When a mower's grass bag is off, this door closes the outlet in the deck's sloping rear wall and stops thrown stones. It hangs on a 10 mm rod, our datum; the wall's plane passes 1 mm below the rod's axis. The outlet lies 50 to 152 mm down the wall and reaches 146 mm to the right and 82 mm to the left of the middle. Two torsion springs, 19 mm across, sit on the rod from 5 to 89 mm either side of the middle and press the door shut with 2.6 N m. Beside the middle, 5 mm off, each sends a 3 mm wire leg out to the deck. A flat sheet liner, 338 mm wide and reaching from 36 to 184 mm from the rod, is welded in behind the door to seal on the wall. The bag's hooks leave 355 mm of free width. The door swings up through 170 degrees. It's outdoors all year; 100,000 a year.

I draw the door as a shallow tray from 1 mm DC01 and powder coat it. At this volume a draw tool pays, and the tray's walls give thin sheet its stiffness.

It is 352 mm wide, which leaves 1.5 mm to each bag hook, and reaches 185 mm from the rod, 33 mm past the outlet. The walls stand 17 mm high, with their edges 1 mm clear of the deck so that the liner does the sealing. The springs' 2.6 N m means about 14 N to lift the far edge.

Near the rod the skin curls over with a 17 mm outside radius and covers the springs. A 16 mm wide notch in the middle lets their legs out to the deck. The side walls drop to 13 mm below the axis there, to carry 10.4 mm holes for the rod. A raised panel, 2.5 mm high, stiffens the flat face. Whether the sheet stops a stone has to be tested.

The model, in CadQuery:

```python
"""Rear door."""

import cadquery as cq


def outline(*corners):
    """A sketch through corners (x, y) or (x, y, radius)."""
    points = [c[:2] for c in corners]
    face = cq.Sketch().polygon(points + points[:1])
    for x, y, *radius in corners:
        if radius:
            nearest = cq.selectors.NearestToPointSelector((x, y, 0))
            face = face.reset().vertices(nearest).fillet(*radius)
    return face.reset()


SIDE = 200
ROD_D = 10
DOOR_T = 1
DOOR_L = 185
DOOR_HALF = 176
DOOR_H = 17
DOOR_TRIM = outline((-20, -4), (-9, -13, 8), (9, -13, 8), (22, 0, 10), (DOOR_L + 3, 0), (DOOR_L + 3, -40), (-20, -40))


def door_form(t):
    """x runs from the hinge to the free edge."""
    inset = 0.4 * t
    near, far, wide, notch = 132, DOOR_L - 8 - inset, DOOR_HALF - 9 - inset, 120 + inset
    left, neck = near + inset, near + 17 - inset
    r_near, r_far, r_neck = 14 - inset, 8 - inset, 18 + inset
    panel = outline(
        (left, -wide, r_near),
        (far, -wide, r_far),
        (far, -notch, r_far),
        (neck, -notch, r_neck),
        (neck, notch, r_neck),
        (far, notch, r_far),
        (far, wide, r_far),
        (left, wide, r_near),
    )
    rib = cq.Sketch().rect(11 - 2 * inset, 184 - 2 * inset).vertices().fillet(5.4 - inset).reset()

    side = outline((t - DOOR_H, -30), (DOOR_L - t, -30), (DOOR_L - t, DOOR_H - t, 7 - t), (t - DOOR_H, DOOR_H - t, DOOR_H - t))
    form = (
        cq.Workplane("XZ", origin=(0, DOOR_HALF - t, 0))
        .placeSketch(side)
        .extrude(2 * (DOOR_HALF - t))
        .faces("<Y or >Y")
        .edges("not <Z")
        .fillet(6 - t)
    )
    for boss, x in ((panel, 0), (rib, near + 33)):
        form = form.union(
            cq.Workplane("XY", origin=(x, 0, DOOR_H - t)).placeSketch(boss).extrude(2.5, taper=45)
        )
    return form


DOOR_HOLE = ROD_D + 0.4

trim = cq.Workplane("XZ", origin=(0, SIDE, 0)).placeSketch(DOOR_TRIM).extrude(2 * SIDE)
# the way for the springs' legs
legs = cq.Workplane("XY").box(30, 16, 40).edges("|Z").fillet(3).translate((-20, 0, 0))
rod = cq.Workplane("XZ", origin=(0, SIDE, 0)).circle(DOOR_HOLE / 2).extrude(2 * SIDE)

door = door_form(0).cut(door_form(DOOR_T)).cut(trim).cut(legs).cut(rod)

result = door
```
